This is the underside of the left wing of a 3 m aircraft; 100 a year are needed. Measure x aft from the leading edge and y outward from the aircraft's centre.

It runs from the root cap at y 100 to the winglet at y 1,358. The chord is 283 mm; from y 1,035 the leading edge sweeps back, by 62 mm at the tip. The surface is only about 10 mm deep. It meets the upper skin at both edges, and lies on ribs and a rigid core with open cells up to 29 mm wide. A flap (y 491 to 799) and an aileron (y 1,016 to 1,349) hinge at x 228. Two servo covers, 56.4 × 73.4 mm, lie flush at x 164.5, y 645 and 1,056. A 4 mm probe and a lamp's lead enter the leading edge at y 767 and 1,274. Gusts press with 500 Pa, in sun and rain.

A shallow shell over 1.2 m long, at 100 a year, asks for a cheap tool, so I vacuum form it from ASA sheet and trim it on the router. ASA stands up to sun and rain.

The wall is 0.62 mm. Alone it would buckle under 500 Pa, but it is bonded to the ribs and to the webs between the core's cells, so it only has to span one cell at a time. The sheet draws thinner round the nose; a bead of adhesive fills the room between it and the core there.

All openings are trimmed after forming. Those for flap and aileron begin 4.5 mm ahead of the hinge line, where the surfaces' round noses turn. The servo openings are 57 × 74 mm, which leaves 0.3 mm round each cover. At the leading edge, two slots 5 mm wide let the probe and the lamp's lead in.

The model, in build123d:

```python
"""Left lower skin. Here y runs toward the right wing, so this skin lies at negative y."""

import functools
import math
from build123d import *

PLY = 3
CHORD, ROOT_Y, TIP_Y, TAPER_Y, TIP_SWEEP = 283, 97, 1358, 1035, 62
UPPER, LOWER = 0.16, 0.066  # each side of the chord is half a four-digit section of this thickness
SKIN, SEAM = 0.62, 0.07
SKIN_Y, NOSE_THINNING = ROOT_Y + PLY, 0.7
HINGE_X, COVE = 228, 4.5
FLAP_Y = (490, 800)
AILERON_Y = (1015, 1350)
JOINER = (110, 6.5)
LOCK_Y = (108, 371)
BOSS_D = 9
FLAP_SERVO_Y = 645
AILERON_SERVO_Y = 1056
COVER_X = (136, 193)
COVER_HALF = 37
PROBE_Y = 767
LIGHT_Y, NOTCH = 1274, (3.5, 5)


def steps(start, end, count):
    return [start + (end - start) * k / count for k in range(count + 1)]


def curve(points):
    return Edge.make_spline([Vector(p) for p in points], parameters=list(range(len(points))))


def closed(*edges):
    """A wire through these edges in turn, with straight lines across the gaps."""
    links = [(a @ 1, b @ 0) for a, b in zip(edges, edges[1:] + edges[:1])]
    return Wire([e for edge, (a, b) in zip(edges, links) for e in ([edge, Edge.make_line(a, b)] if (a - b).length > 1e-4 else [edge])])


def foil(f):
    """Half thickness of a four-digit section of unit thickness, at this share of its chord."""
    return 5 * (0.2969 * math.sqrt(f) - 0.126 * f - 0.3516 * f ** 2 + 0.2843 * f ** 3 - 0.1036 * f ** 4)


def foil_side(nose, tail, depth, edge, wall=0.0, count=16):
    """Points (x, height) from the leading to the trailing edge, one wall in; edge: the height left at the trailing edge."""
    def outer(t):
        return Vector(nose + (tail - nose) * t * t, depth * foil(t * t) + edge * t * t)
    points = []
    for t in steps(0, 1, count):
        way = (outer(t + 1e-4) - outer(t)).normalized() if t else Vector(0, 1)
        points.append(outer(t) + Vector(way.Y, -way.X) * wall)
    return [(p.X, p.Y) for p in points[:-1]] + [(tail, edge - wall)]


def sweep_back(y):
    return TIP_SWEEP * (max(abs(y) - TAPER_Y, 0) / (TIP_Y - TAPER_Y)) ** 2


def skin_edge(y, up, wall=0.0):
    """The skin's section, one wall in. Round the nose the sheet is drawn thinner, and a bead of adhesive fills the room up to the core."""
    depth = (UPPER if up > 0 else LOWER) * (CHORD - sweep_back(y))
    thin, full = (foil_side(sweep_back(y), CHORD, depth, SKIN, wall * share, 32) for share in (NOSE_THINNING, 1))
    return curve([(x, y, up * (SEAM + z)) for x, z in thin[:6] + full[6:]])


def along_span(section, start=SKIN_Y, end=TIP_Y):
    """A solid of the wing's plan, from a section that is given for each y."""
    outer = Solid.make_loft([section(y) for y in steps(TAPER_Y, end, 8)])
    return outer.fuse(Solid.extrude(Face(section(TAPER_Y)), (0, start - TAPER_Y, 0)))


@functools.cache
def wing_skin(up):
    with BuildPart() as skin:
        add(along_span(lambda y: closed(skin_edge(y, up), skin_edge(y, up, SKIN).reversed())))
        with BuildSketch():
            for start, end in (FLAP_Y, AILERON_Y):
                with Locations((HINGE_X - COVE, (start + end) / 2)):
                    RectangleRounded(80, end - start, 1.5, align=(Align.MIN, Align.CENTER))
            with Locations([(sweep_back(y) + NOTCH[0], y) for y in (PROBE_Y, LIGHT_Y)]):
                SlotOverall(20, NOTCH[1], align=(Align.MAX, Align.CENTER))
            if up > 0:
                with Locations([(JOINER[0], y) for y in LOCK_Y]):
                    Circle(BOSS_D / 2 + 0.2)
            else:
                with Locations([(sum(COVER_X) / 2, y) for y in (FLAP_SERVO_Y, AILERON_SERVO_Y)]):
                    RectangleRounded(COVER_X[1] - COVER_X[0], 2 * COVER_HALF, 5)
        extrude(amount=30, both=True, mode=Mode.SUBTRACT)
    return skin.part


def make_right_lower_skin():
    return wing_skin(-1)


make = make_right_lower_skin

with BuildPart() as left:
    add(make())
    mirror(about=Plane.XZ, mode=Mode.REPLACE)

result = left.part
```
